We need the upper fixed conductor for one pole of a breaker. It carries 630 A from a plug at the rear of the case down to a contact horn, at 40 °C ambient.

Heights are above the rotor axis, depths behind it:

- Plug: a round face, 22 mm across, 92 mm up and 22 mm back. An M10 screw with a 23 mm washer clamps the conductor to it from the front.
- Horn: its foot is 25 mm wide, reaches from 24 to 31.5 mm up and sits 14 mm back.
- Housing: the passage is 26 mm wide up to 62 mm, then 24.6 mm wide up to 72 mm. The conductor must not pull out upward.
- Above the housing there is a chamber 29 mm wide, ending 104.5 mm up.
- The plug joint must stay cool without service.

Four go into each breaker, 40,000 a year.

Plug and horn lie on opposite faces, 8 mm apart in depth, so a flat 8 mm bar joins them without a bend. It can be blanked from copper ETP in one piece with its hole.

Between horn and terminal the narrowest section is 24 x 8 = 192 mm², which gives 630 / 192 = 3.3 A/mm². The width of 24 mm also supports the whole 23 mm washer.

Inside the housing the bar is 25.5 mm wide. It steps in by 0.75 mm a side at 61.8 mm, just before the passage narrows. These two shoulders stop it from being pulled out, and cost nothing in the blanking die.

The hole is 11 mm, which leaves the M10 screw 1 mm to settle between plug and housing. The bar is silver plated, because bare copper oxidises in a warm joint and its resistance rises.

CAD program (build123d, mm):

```python
"""Line conductor. X is the height above the rotor axis; Z runs to the rear from the bar's front face, 14 mm behind that axis."""

from math import cos, radians, sin
from build123d import *

CUT = Mode.SUBTRACT
DRAFT = 0.6
TERMINAL_Y = 122
DUCT_Z = 10.85
ROTOR_Y, ROTOR_Z = 30, 33
CASSETTE_L, CASSETTE_V, WAIST, CASSETTE_W, CASSETTE_WALL, LAP, SEAL_U = 72, 30, 26.3, 16, 3, 9, 62
ROTOR_R = 23.5
JOURNAL_R = 22
ROTOR_SLOT = 6.3
ROD_D = 6
COUPLING = (-10.4, 13.4)
BRIDGE_V = 8
BRIDGE_PIN = 5
TIP = (10, 12, 2.5)
BAR_T, BAR_V, BAR_START = 8, 14, 24
HORN_V, HORN_T, HORN_HEEL, HORN_END = 2 * TIP[2], 6.5, 31.5, 52
SPRING_SEAT = -5.5
CHEEK_T = 1.6
CHUTE_END = 62
RIVETS, RIVET_SINK = [(s * u, s * v) for s in (1, -1) for u, v in ((56.3, -9.3), (18.3, -21.6))], 2
PLUG_D, PLUG_COLLAR, BLADE, BLADE_END, PLUG_THREAD = 22, 26, (8, 30), 42, 18
PIVOT_Y = 32
PIVOT_Z = 61
AXIS = (ROTOR_Y - PIVOT_Y, ROTOR_Z - PIVOT_Z)
ALIGN = [(-28, 2.3), (40, 6)]
RUN = 0.1


def turned(point, angle, about=(0, 0)):
    u, v, a = point[0] - about[0], point[1] - about[1], radians(angle)
    return about[0] + u * cos(a) - v * sin(a), about[1] + u * sin(a) + v * cos(a)


def opposite(corners):
    return [(-u, -v, *r) for u, v, *r in corners]


BAR_Z = {1: ROTOR_Z - BAR_V - BAR_T, -1: ROTOR_Z + BAR_V}  # rear face of the upper and of the lower conductor
LOAD_Z = BAR_Z[-1] + BAR_T / 2
SLEEVE_SOCKETS = [(LOAD_Z - ROTOR_Z, 6.2, 2), (DUCT_Z - ROTOR_Z, 6.35, 1.6)]  # place, half height and wall


def outline(corners):
    """A face from corners (x, y), or (x, y, radius), in either order."""
    if sum(a[0] * b[1] - a[1] * b[0] for a, b in zip(corners, corners[1:] + corners[:1])) < 0:
        corners = corners[::-1]
    with BuildSketch(mode=Mode.PRIVATE) as sketch:
        Polygon(*[c[:2] for c in corners], align=None)
        for x, y, *radius in corners:
            if radius:
                fillet(sketch.vertices().sort_by_distance((x, y, 0))[0], radius[0])
    return sketch.face()


def rectangle(x0, x1, y0, y1, *radius):
    return outline([(x, y, *radius) for x, y in ((x0, y0), (x1, y0), (x1, y1), (x0, y1))])


def drafted(faces, z0, z1, mode=Mode.ADD, draft=DRAFT):
    """Extrudes faces from z0 to z1, narrowing as they go."""
    solid = extrude(faces, abs(z1 - z0), dir=(0, 0, 1), taper=draft, mode=Mode.PRIVATE)
    add((solid if z1 > z0 else solid.mirror(Plane.XY)).moved(Location((0, 0, z0))), mode=mode)


def block(x0, x1, y0, y1, z0, z1, mode=Mode.ADD, draft=DRAFT):
    drafted(rectangle(x0, x1, y0, y1), z0, z1, mode, draft)


def rounds(points, d, z0, z1, mode=Mode.ADD, draft=DRAFT):
    """Round bosses or holes, d across at z0."""
    with BuildSketch(mode=Mode.PRIVATE) as sketch:
        with Locations(*points):
            Circle(d / 2)
    drafted(sketch.faces(), z0, z1, mode, draft)


def plate(face, thickness, *holes):
    """A flat piece; holes are (diameter, points)."""
    with BuildPart() as piece:
        with BuildSketch():
            add(face)
            for d, points in holes:
                with Locations(*points):
                    Circle(d / 2, mode=CUT)
        extrude(amount=thickness)
    return piece.part


def stepped(steps, z=0):
    """Diameters stacked along Z from z: (diameter, length)."""
    with BuildPart() as piece:
        for d, length in steps:
            rounds([(0, 0)], d, z, z + length, draft=0)
            z += length
    return piece.part


def handed(piece, hand):
    return piece if hand > 0 else piece.mirror(Plane.YZ)


def rebate(gap):
    end = CASSETTE_L - 2.2 - gap
    side = [(12, gap - 16), (21.7 + gap, gap - 16), (21.7 + gap, gap - 24), (end, gap - 24), (end, 28.2 - gap), (25 + gap, 28.2 - gap), (25 + gap, 24 - gap), (12, 16 - gap)]
    return outline(side + opposite(side))


def make_cassette(hand):
    """The left half's rim laps over the right half all round, so that no seam leads straight out."""
    side = [(CASSETTE_L, -WAIST), (CASSETTE_L, CASSETTE_V), (21.5, CASSETTE_V), (17, WAIST)]
    chamber = [(15, -9), (28, -9), (28, -HORN_V), (CASSETTE_L - 5, -HORN_V), (CASSETTE_L - 5, 26.7), (22, 26.7), (11, 18.7)]
    ears = [(u - AXIS[0], v - AXIS[1]) for u, v in ALIGN]
    body, rim, lined = outline(side + opposite(side)), CASSETTE_W + LAP, CASSETTE_WALL + CHEEK_T
    bar = (-BAR_V - BAR_T - 0.3, 0.5 - BAR_V)
    with BuildPart() as half:
        drafted(body, CASSETTE_WALL, 0)
        for u, v in ears:
            drafted(outline([(u - 10, 25), (u + 10, 25), (u + 5.5, v + 6, 4), (u - 5.5, v + 6, 4)]), CASSETTE_WALL, 0)
        block(SEAL_U - 1.5, SEAL_U + 1.5, 0.1 - WAIST, CASSETTE_V - 0.1, 0, -2)  # rib that keeps the gas out of the bay
        if hand > 0:
            drafted(body, CASSETTE_WALL, rim)
            drafted(rebate(0), rim, CASSETTE_W, CUT)
        else:
            drafted(body, CASSETTE_WALL, CASSETTE_W - LAP)
            drafted(rebate(0.15), CASSETTE_W - LAP, CASSETTE_W)
        rounds([(0, 0)], 2 * ROTOR_R + 1.1, rim, CASSETTE_WALL, CUT)
        with PolarLocations(0, 2):
            drafted(outline(chamber), rim, lined, CUT)
            block(27.9, CHUTE_END + 0.1, -HORN_V - 0.2, 26.7, rim, CASSETTE_WALL, CUT)  # pockets of chute, horn and conductor
            block(BAR_START - 0.4, HORN_END + 0.5, -HORN_V - HORN_T - 0.5, 0.3 - HORN_V, rim, CASSETTE_WALL, CUT)
            block(BAR_START - 0.4, HORN_HEEL + 0.6, bar[0], -HORN_V, rim, CASSETTE_WALL, CUT)
            block(BAR_START - 0.4, CHUTE_END + 0.2, *bar, rim, CASSETTE_WALL, CUT)
            block(CHUTE_END - 2, 75, *bar, rim, CASSETTE_WALL + 0.7, CUT)
        for v in (0, 16):  # vents at the line end
            block(CHUTE_END, 75, v, v + 6, rim, lined, CUT)
        block(-75, -CHUTE_END, -26.7, -17, rim, lined, CUT)  # port at the load end, and sockets of the sleeve's tubes
        for v, high, z in SLEEVE_SOCKETS:
            block(-75, 4.2 - CASSETTE_L, v - high, v + high, rim, z, CUT)
        rounds([(0, 0)], 2 * JOURNAL_R + 0.3, CASSETTE_WALL, 0, CUT, 0)
        rounds(ears, ROD_D + 0.1, CASSETTE_WALL, 0, CUT, 0)
        rounds(RIVETS, 3.6, rim, RIVET_SINK, CUT)
        rounds(RIVETS, 5.8, 0, RIVET_SINK, CUT)
    return handed(half.part, hand)


def make_rotor(hand, reamed=True):
    shoulder, inside = CASSETTE_WALL + 0.2, CASSETTE_W - ROTOR_SLOT
    land = [(-9, BRIDGE_V), (SPRING_SEAT, 10), (SPRING_SEAT, 19.6), (0, 21.3), (0, 25), (-25, 25), (-25, BRIDGE_V)]
    with BuildPart() as half:
        rounds([(0, 0)], 2 * ROTOR_R, shoulder, inside)
        with PolarLocations(0, 2):
            drafted(outline(land), inside, CASSETTE_W)
        rounds([(0, 0)], 2 * ROTOR_R, shoulder, CASSETTE_W, Mode.INTERSECT)
        rounds([(0, 0)], 2 * JOURNAL_R, shoulder, 0)
        rounds([(0, 0)], 23, 0, 6, CUT)
        rounds([(0, 0)], 10, 6, 3)
        rounds([(0, 0)], BRIDGE_PIN + 0.15, inside, inside - 4, CUT)
        rounds([COUPLING, turned(COUPLING, 180)], ROD_D + 1, 0, 1.5, CUT, 30)  # lead-ins
        rounds([COUPLING, turned(COUPLING, 180)], ROD_D if reamed else 5.6, CASSETTE_W, 0, CUT, 0 if reamed else DRAFT)
    return handed(half.part, hand)


def make_conductor(end):
    hole = TERMINAL_Y - end * ROTOR_Y
    edge = [(BAR_START, 12.75, 1), (CHUTE_END - 0.2, 12.75), (CHUTE_END - 0.2, 12), (hole + 12, 12, 4)]
    return plate(outline(edge + [(u, -x, *r) for u, x, *r in edge[::-1]]), BAR_T, (11, [(hole, 0)]))


def make_plug(end, stock=0):
    length, neck, (thick, high) = BAR_Z[end] + BLADE_END, BAR_Z[end] + 16, BLADE
    with BuildPart() as plug:
        for s in (-1, 1):
            drafted(rectangle(neck - 8, length, -high / 2, high / 2, 3), 0, s * thick / 2, draft=4)
        with BuildSketch(Plane.XZ):  # lead-in
            Polygon((0, -thick), (length - 20, -thick), (length + 10, 0), (length - 20, thick), (0, thick), align=None)
        extrude(amount=high, both=True, mode=Mode.INTERSECT)
        shoulder = BAR_Z[end] + RUN
        with BuildPart():  # square collar: it keys the blade, and bears on the base
            for s in (-1, 1):
                drafted(rectangle(shoulder - 1.8, shoulder + 6, -PLUG_COLLAR / 2, PLUG_COLLAR / 2, 1), 0, s * PLUG_COLLAR / 2, draft=3)
            if not stock:
                split(bisect_by=Plane.YZ.offset(shoulder))
        with BuildSketch():
            add(outline([(-2 * stock, 0), (neck + 7, 0), (neck + 7, 3), (neck, PLUG_D / 2), (-stock, PLUG_D / 2)]))
        revolve(axis=Axis.X)
        if not stock:
            with Locations(Plane.YZ):
                add(stepped([(10, PLUG_THREAD), (8.5, 5)]), mode=CUT)  # M10
    return plug.part


SIDES = (-1, 1)
cassettes, rotors, conductors, plugs = ({s: make(s) for s in SIDES} for make in (make_cassette, make_rotor, make_conductor, make_plug))

result = conductors[1]
```
